A 60 g model railcar needs at least 15 g of dead weight to grip the rails, and its motor needs holding down. I'd like one part to do both.

Heights are from the deck; x and y from the motor's middle. The motor is a 16 mm can, 20 mm long, its axis at 1.85, with flats 6 mm above and below. A foam pad 2 mm thick goes on the top flat and should be squeezed by about a third. Gears lift the motor with less than 0.1 N, but the car may also be turned upside down.

Two chassis bosses, 4.4 mm across with 1.76 mm pilot holes, stand at y ±10.5 and end at 6.0. Free room: x ±10.5, y ±13.4, height 12.5; above 9.5 the windows' lining narrows it to y ±12.4. We make 20,000 cars a year.

Weight in little room, with a tunnel and screw seats, points to die-cast zinc. A steel block would need milling, 20,000 times a year.

The casting is a saddle 20 mm long, 25.6 wide and 11.8 high, starting 0.2 mm above the deck so that it rests on the bosses and not on the deck. Its volume of about 2.7 cm³ gives 18 g.

The tunnel has a radius of 8.2 mm, 0.2 more than the can, and a flat roof 1.35 mm above the motor's flat. This squeezes the 2 mm pad by a third, so it holds the motor in any position and takes up tolerances.

Notches in both sides fit over the bosses, each under a 1.2 mm ear with a 2.6 mm screw hole. Pockets above the ears give room for screw heads. The upper edges are cut at 45 degrees; with square edges the block would touch the windows' lining. The outer sides have 1 degree of draft.

CAD program (CadQuery, mm):

```python
"""Ballast. Heights (z) are from the bottom of the wheel flanges, which puts the deck at 11.2; x and y are from the motor's middle."""

from math import radians, tan
import cadquery as cq

DRAFT = 1
PLAY = 0.1
SIDES = 1, -1  # the car's left side (+y), then its right
TREAD_R = 5.75
FLANGE_H = 1.0
AXLE_Z = TREAD_R + FLANGE_H
MODULE = 0.3
TEETH = 18
WORM_PITCH_D = 7
MOTOR_D = 16
MOTOR_FLATS = 12
MOTOR_L = 20
PAD_GAP = 1.35
MOTOR_Z = AXLE_Z + (MODULE * TEETH + WORM_PITCH_D) / 2 + PLAY  # the car's weight takes up the axles' play and brings the teeth to full depth
DECK_TOP = 11.2
CLEARANCE = 2.6
BALLAST_Y, BALLAST_FOOT, BALLAST_TOP, EAR_Y, EAR_Z, EAR_T, EAR_W = 12.8, DECK_TOP + 2 * PLAY, 23.2, 10.5, 17.2, 1.2, 5.2


def slope(angle):
    return tan(radians(angle))


def level(z):
    return cq.Workplane("XY", origin=(0, 0, z))


def tapered(x0, x1, half, radius, z0, z1, end_lean=DRAFT, side_lean=DRAFT):
    """A round-cornered block whose ends and sides lean in from z0 to z1."""
    sections = []
    for z in z0, z1:
        rise = abs(z - z0)
        section = (
            cq.Sketch()
            .rect(x1 - x0 - 2 * rise * slope(end_lean), 2 * (half - rise * slope(side_lean)))
            .vertices()
            .fillet(radius)
            .reset()
        )
        sections.append(section.moved(cq.Location(cq.Vector((x0 + x1) / 2, 0, z))))
    return cq.Workplane("XY").placeSketch(*sections).loft(ruled=True)


def ballast_room():
    """The tunnel over the motor and its pad, and the notches over the two bosses."""
    r = MOTOR_D / 2 + 2 * PLAY
    height = MOTOR_Z + MOTOR_FLATS / 2 + PAD_GAP - BALLAST_FOOT
    tunnel = (
        cq.Workplane("YZ")
        .center(0, MOTOR_Z)
        .circle(r)
        .extrude(MOTOR_L, both=True)
        .intersect(level(BALLAST_FOOT).box(3 * MOTOR_L, 2 * BALLAST_Y, height, centered=(True, True, False)))
    )
    mouth = (
        cq.Workplane("YZ")
        .polyline([(-r - 0.15, BALLAST_FOOT), (r + 0.15, BALLAST_FOOT), (r - 0.01, MOTOR_Z + 0.4), (0.01 - r, MOTOR_Z + 0.4)])
        .close()
        .extrude(MOTOR_L, both=True)
    )
    notches = tapered(-EAR_W / 2, EAR_W / 2, BALLAST_Y + 2, 1, BALLAST_FOOT, EAR_Z, 2 * DRAFT)
    return tunnel.union(mouth).union(notches)


ballast = tapered(-MOTOR_L / 2, MOTOR_L / 2, BALLAST_Y, 1, BALLAST_FOOT, BALLAST_TOP)
for side in SIDES:
    bevel = (
        cq.Workplane("YZ")
        .polyline([(side * 7.8, BALLAST_TOP + 1), (side * 13.8, BALLAST_TOP - 5), (side * 13.8, BALLAST_TOP + 1)])
        .close()
        .extrude(MOTOR_L, both=True)
    )
    ballast = ballast.cut(bevel)

ears = (
    level(EAR_Z + EAR_T)
    .pushPoints([(0, EAR_Y + EAR_W / 2), (0, -EAR_Y - EAR_W / 2)])
    .slot2D(2 * EAR_W - 0.6, EAR_W - 0.6, 90)
    .extrude(BALLAST_TOP - EAR_Z, taper=-2 * DRAFT)
)
holes = (
    level(BALLAST_FOOT - 1)
    .pushPoints([(0, EAR_Y), (0, -EAR_Y)])
    .circle(CLEARANCE / 2)
    .extrude(BALLAST_TOP - BALLAST_FOOT + 2)
)
ballast = ballast.cut(ears).cut(holes).cut(ballast_room())

result = ballast
```
